Background: a polyester strap, 32 mm wide, runs round a stack of radiators and turns over its upper corners. There it would bear on a single thin steel rim, cut into it and bend it.

- The rims stand upright, 40 mm apart, each 2.6 mm thick with paint. They stay that thin for 14.5 mm below their edge, then the panel widens to 10 mm.
- At least three rims must share the pull.
- The strap must turn the corner without touching steel, and come down outside the first panel.
- Along the rims there are 48 mm free on one side of the strap's centre.
- It has to stay in place by itself while the strap is tightened.
- 6,000 a year, used once.

Three rims have to share the pull, so the block bridges them: 110 mm long, with three saw kerfs at 40 mm pitch. It is plywood, sawn from a bevelled strip, because it is used once and wood is kind to paint and strap.

The kerfs are 3 mm wide for rims of 2.6 mm, so the block pushes on by hand and cannot slide sideways. They are 14 mm deep. The rims bottom in them just before the panel begins to widen, and 11 mm of wood stays between steel and strap.

The outer end reaches 15 mm past the first rim, 10 mm beyond the panel's face, so the strap starts down clear of it. A 6 mm bevel eases the turn. At 80 mm wide the block gives the strap 24 mm on each side and keeps 8 mm off the obstacle.

The model, in CadQuery:

```python
"""Strap block."""

import cadquery as cq

PITCH = 40
BLOCK_OUT, BLOCK_IN, BLOCK_W, BLOCK_T, BLOCK_BEVEL = 15, 95, 80, 25, 6  # under the straps' upper corners
KERFS, KERF_W, KERF_DEPTH = 3, 3, 14  # three rims share a strap's pull
BLOCK_END = [(-BLOCK_OUT, 0), (-BLOCK_OUT, BLOCK_T - BLOCK_BEVEL), (BLOCK_BEVEL - BLOCK_OUT, BLOCK_T)]
BLOCK_SECTION = [(BLOCK_IN, 0), (BLOCK_IN, BLOCK_T), *BLOCK_END[::-1]]

kerfs = (
    cq.Workplane("XZ")
    .pushPoints([(i * PITCH, 0) for i in range(KERFS)])
    .rect(KERF_W, 2 * KERF_DEPTH)
    .extrude(BLOCK_W / 2, both=True)
)

block = (
    cq.Workplane("XZ")
    .polyline(BLOCK_SECTION)
    .close()
    .extrude(BLOCK_W / 2, both=True)
    .cut(kerfs)
)

result = block
```
